Between a folding motorcycle footpeg and the fork that holds it sits this link piece. Datum: the hinge pin's axis; the peg points outboard.

- The fork takes the common 1/2 inch tongue on a 9.47 mm pin. Its floor is 10.5 mm inboard of the pin. Its ears are 20 mm high and end 11 mm outboard of the pin.
- The fork's floor meets a round body, 30 mm across.
- The peg must stand straight out under load and fold upwards by at least 75°.
- The peg's face is 16 mm outboard of the pin. It has a 15 mm square socket, 21 mm deep, with 3.5 mm corner radii. Seen from outboard, the socket is turned 55° clockwise from the fork.
- An M8 screw in the socket's floor enters 12 mm and pulls the two together.
- Load: 1,500 N straight down, 66.5 mm outboard of the pin and at 45° to the fork's height; up to 39 N m of twist.
- Wet, salty, greased at the pin. 4,000 a year.

Of the rider's moment, 1,500 x 66.5 = 100 N m, the 45° fork sees 70.5 N m about the pin and as much across it. At the pin hole this bending makes at most 106 + 277 = 383 MPa. Quenched and tempered 42CrMo4 yields at about 750 MPa, so it holds in the fixed 12.7 mm thickness.

The tongue is 19 mm high and ends 10.5 mm inboard of the pin, against the fork's floor. Its lower corner stays square and is the stop. A square upper corner would strike the floor when the peg folds, so it has a 12 mm radius.

A 22 mm collar, 3 mm thick, bears on the peg's face. When the peg is folded, its rim meets the fork's round body at about 88°.

The stem is 14.9 mm square and takes the twist on its flats. At 20 mm long it stops 1 mm short of the socket's floor, so the screw always pulls the collar tight. The M8 thread is 14 mm deep.

The piece is turned from bar, then milled and electro-coated black.

CAD program (CadQuery, mm):

```python
"""Tongue. Origin on the pin. The square lower corner is the stop; the round upper one lets the peg fold."""

import cadquery as cq

FORK_ROLL = 45
PEG_ROLL = 10
PITCH, TAP_DRILL = {4: 0.7, 5: 0.8, 6: 1, 8: 1.25}, {4: 3.3, 5: 4.2, 8: 6.8}  # metric coarse
TONGUE_T, TONGUE_H, TONGUE_R = 12.7, 19, 12
PIN_HOLE = 9.525
PIN_FROM_FLOOR = 10.5
COLLAR_D, COLLAR_FROM_PIN = 22, 13
STEM_W, STEM_R, STEM_PLAY, STEM_L = 15, 3.5, 0.1, 20  # square, so that a boot on the pad's edge can't turn the peg
STEM_SCREW_D = 8
STEM_TAP = 14
PEG_FROM_PIN = 16
STEM_ROLL = FORK_ROLL + PEG_ROLL


def side(y):
    """The XZ workplane at y; its normal points outboard."""
    return cq.Workplane("XZ", origin=(0, y, 0))


def drill_depth(d, depth):
    return depth + 1.6 * PITCH[d]


def tapped(y, d, depth):
    """A blind tapped hole inboard from y, with its deeper tap drill."""
    drill = side(y).circle(TAP_DRILL[d] / 2).extrude(-drill_depth(d, depth))
    return side(y).circle(d / 2).extrude(-depth).union(drill)


bar = side(PIN_FROM_FLOOR).circle(COLLAR_D / 2).extrude(PIN_FROM_FLOOR + PEG_FROM_PIN)
collar = side(-COLLAR_FROM_PIN).circle(COLLAR_D / 2).extrude(PEG_FROM_PIN - COLLAR_FROM_PIN)
pin_hole = cq.Workplane("YZ").circle(PIN_HOLE / 2).extrude(TONGUE_T, both=True)
stem_profile = (
    cq.Sketch()
    .rect(STEM_W - STEM_PLAY, STEM_W - STEM_PLAY, angle=-STEM_ROLL)
    .vertices()
    .fillet(STEM_R)
)
stem = side(-PEG_FROM_PIN).placeSketch(stem_profile).extrude(STEM_L)

tongue = (
    side(PIN_FROM_FLOOR)
    .rect(TONGUE_T, TONGUE_H)
    .extrude(PIN_FROM_FLOOR + COLLAR_FROM_PIN)
    .edges("|X")
    .edges(">Y")
    .edges(">Z")
    .fillet(TONGUE_R)
    .intersect(bar)
    .cut(pin_hole)
    .union(collar)
    .union(stem)
    .cut(tapped(-PEG_FROM_PIN - STEM_L, STEM_SCREW_D, STEM_TAP))
)

result = tongue
```
